Keep a turning propeller off walls, and come off by hand before the 32 g quadcopter is folded: that is the task, at 1,200,000 a year. Taking the floor on the rotor's axis as datum, with x outward, the blades sweep a radius of 23.5 mm between about z 26 and 29, the neighbouring rotors stand 57 mm away at ±135° from x, and the foot to hold on to is round, 8.2 mm across at its top (z 12.55) and slightly tapered, with a duct 4.8 mm wide on its -x side and a notch right through its rim on each flank, from x -2.3 to 0.5, open at the top, with a sill at z 11.3 that slopes down over the outer 0.28 mm. The aircraft may meet a wall at 1 m/s.

PP, because the piece is a spring at both ends. The split collar is moulded 0.2 mm tighter than the foot and pushed on from below, until two 0.25 mm beads click into the notches. I expect about 9 N to pull it off. Its gap straddles the duct, so the guard cannot turn away from the outer side.

A full ring of 39.5 mm radius would run into the next rotor's, so an arc of 118° covers the outer side. Two struts, 82° apart, pass below the blades. They are 1.6 mm wide, and 2 mm deep at the collar, where a bump bends them most, thinning to 1.3 mm at the arc. The mould's parting steps up along them.

The wall at 1 m/s brings 16 mJ, and that sets the gap to the blades. An arc of 29.5 mm radius would leave 3.4 mm at mid-arc. An estimated 1.4 N closes that, which absorbs 2.4 mJ: enough for a touch at up to 0.4 m/s there, and 0.3 m/s at a strut. Stiffer struts alone won't do: in the 3.1 mm gap at a strut they would have to push back with 10 N, which levers the collar off its beads. So the arc stands 10 mm further out, at a radius of 39.5 mm, which makes the aircraft 20 mm wider. At a strut the gap is 13 mm. An estimated 2.5 N closes it, and half of 2.5 N times 13 mm is the 16 mJ. At mid-arc both struts share the push. That leaves little in hand, and the sum leaves out that the arc climbs the wall as the struts bend, so a PP sample has to show at 1 m/s that the blades stay clear, the beads hold and the struts spring back.

The arcs of the two front guards end about 22° off the camera's axis. I ask the camera's designer to check that they stay out of the picture.

The part in CadQuery (millimetres):

```python
"""Guard."""

from math import cos, radians, sin, tan
import cadquery as cq

DRAFT = 0.6
GAP = 0.1
SPLIT_Z = 12.5
END_PLAY = 0.1
ARM_Z = SPLIT_Z + END_PLAY / 2
FOOT_D = 8.2
DUCT_W = 4.8
GUARD_R, GUARD_SPAN, GUARD_Z, GUARD_T, GUARD_MID_W, GUARD_TIP_W = 39.5, 59, 28.1, 1.2, 2.6, 1.5  # 13 mm clear of the blades, to take a wall at 1 m/s
STRUT_ANGLE, STRUT_W, STRUT_EDGE, KNEE_R = 41, 1.6, 0.5, 4
STRUT_PATH = [(4.3, 11.3), (31.3, 14.6), (GUARD_R - 2, GUARD_Z - GUARD_T / 2)]  # radius and height at collar, knee and arc
STRUT_T = (2, 1.9, 1.3)  # deepest where a bump bends it most
SWELL_R, SWELL_IN = 1.4, 2.9  # the arc swells inward over each strut
COLLAR_D, COLLAR_Z, RIM_D, RIB_R, RIB_W = 10.1, 7.6, 10.5, 5.9, 1.3
COLLAR_GRIP = 0.2  # the split collar is moulded this much closer than the foot
BEAD_H, BEAD_Z, BEAD_X = 0.25, 11.3, (-2.1, 0.3)  # two beads in the collar click into notches in the foot, and let go at about 9 N


def polar(r, angle):
    return r * cos(radians(angle)), r * sin(radians(angle))


def rod(d, z0, z1, draft=DRAFT):
    """An upright round feature, d across at z0, that narrows toward z1."""
    height = abs(z1 - z0)
    way = cq.Vector(0, 0, 1 if z1 > z0 else -1)
    cone = cq.Solid.makeCone(d / 2, d / 2 - height * tan(radians(draft)), height, cq.Vector(0, 0, z0), way)
    return cq.Workplane(obj=cone)


def tapered(x0, x1, y0, y1, z0, z1, draft=DRAFT):
    """A block that has these sides at z0 and narrows toward z1."""
    lean = abs(z1 - z0) * tan(radians(draft))
    return (
        cq.Workplane("XY", origin=((x0 + x1) / 2, (y0 + y1) / 2, z0))
        .rect(x1 - x0, y1 - y0)
        .workplane(offset=z1 - z0)
        .rect(x1 - x0 - 2 * lean, y1 - y0 - 2 * lean)
        .loft(ruled=True)
    )


def collar_gap():
    return tapered(-COLLAR_D, 0, -DUCT_W / 2 - GAP, DUCT_W / 2 + GAP, ARM_Z, COLLAR_Z)


def strut():
    """A strut along +x, of rounded section, with a gusset at the collar."""
    root, knee, top = (cq.Vector(*p) for p in STRUT_PATH)
    low, high = (knee - root).normalized(), (top - knee).normalized()
    mitre = (low + high).normalized()
    normal = cq.Vector(0, 0, 1)
    across = [normal.cross(low), normal.cross(mitre) * (1 / mitre.dot(low)), cq.Vector(-1 / high.y, 0, 0)]
    spots = list(zip((root, knee, top + high * 0.3), across, STRUT_T))
    under, over = ([p + n * (way * t / 2) for p, n, t in spots] for way in (-1, 1))
    body = (
        cq.Workplane("XZ", origin=(0, STRUT_W / 2, 0))
        .polyline([(p.x, p.y) for p in under + over[::-1]])
        .close()
        .extrude(STRUT_W)
        .edges(cq.selectors.NearestToPointSelector((under[1].x, 0, under[1].y)))
        .fillet(KNEE_R + STRUT_T[1] / 2)
        .edges(cq.selectors.NearestToPointSelector((over[1].x, 0, over[1].y)))
        .fillet(KNEE_R - STRUT_T[1] / 2)
        .faces("|Y")
        .edges()
        .filter(lambda e: root.x + 1 < e.Center().x and e.Center().z < top.y - 1)
        .fillet(STRUT_EDGE)
    )
    gusset = (
        cq.Workplane("XZ", origin=(root.x, STRUT_W / 2 - 0.3, root.y))
        .polyline([(0, 0), (0, -2.6), (4, 0.2)])
        .close()
        .extrude(STRUT_W - 0.6)
    )
    return body.union(gusset)


def make_guard():
    # arc
    outer = [polar(GUARD_R, -GUARD_SPAN), (GUARD_R, 0), polar(GUARD_R, GUARD_SPAN)]
    inner = [polar(GUARD_R - GUARD_TIP_W, -GUARD_SPAN), (GUARD_R - GUARD_MID_W, 0), polar(GUARD_R - GUARD_TIP_W, GUARD_SPAN)]
    swells = [polar(GUARD_R - SWELL_IN + SWELL_R, side * STRUT_ANGLE) for side in (1, -1)]
    swell_x = swells[0][0]
    plan = (
        cq.Sketch()
        .arc(*outer)
        .segment(outer[2], inner[2])
        .arc(*reversed(inner))
        .segment(inner[0], outer[0])
        .assemble()
        .vertices()
        .fillet(0.65)
        .reset()
        .push(swells)
        .circle(SWELL_R)
        .clean()
        .reset()
        .vertices(cq.selectors.BoxSelector((swell_x - 4, -GUARD_R, -1), (swell_x + 4, GUARD_R, 1)))
        .fillet(1.5)
        .reset()
    )
    guard = (
        cq.Workplane("XY", origin=(0, 0, GUARD_Z - GUARD_T))
        .placeSketch(plan)
        .extrude(GUARD_T)
        .faces("|Z")
        .edges()
        .fillet(0.35)
    )
    for angle in (-STRUT_ANGLE, STRUT_ANGLE):
        guard = guard.union(strut().rotate((0, 0, 0), (0, 0, 1), angle))

    # split collar with a rim and three ribs; its gap straddles the foot's duct
    rim_z = STRUT_PATH[0][1]
    collar = rod(COLLAR_D, rim_z, COLLAR_Z).union(rod(RIM_D, rim_z, SPLIT_Z)).edges("<Z or >Z").fillet(0.3)
    guard = guard.union(collar)
    rib = tapered(FOOT_D / 2, RIB_R, -RIB_W / 2, RIB_W / 2, rim_z, COLLAR_Z)
    for angle in (0, 120, 240):
        guard = guard.union(rib.rotate((0, 0, 0), (0, 0, 1), angle))
    guard = guard.cut(rod(FOOT_D - COLLAR_GRIP, ARM_Z, COLLAR_Z - 1))

    # two beads, whose lead-in is the bore's own
    crest = (FOOT_D - COLLAR_GRIP) / 2 - BEAD_H
    beads = (
        cq.Workplane("XZ")
        .polyline([(crest, SPLIT_Z), (crest, BEAD_Z), (crest + 0.5, BEAD_Z - 0.5), (crest + 0.5, SPLIT_Z)])
        .close()
        .revolve(360, (0, 0, 0), (0, 1, 0))
        .intersect(
            cq.Workplane("XY", origin=(BEAD_X[0], -FOOT_D, 0))
            .box(BEAD_X[1] - BEAD_X[0], 2 * FOOT_D, ARM_Z, centered=False)
        )
    )
    return guard.union(beads).cut(rod(FOOT_D + 0.4, ARM_Z, BEAD_Z, draft=30)).cut(collar_gap())


result = make_guard()
```
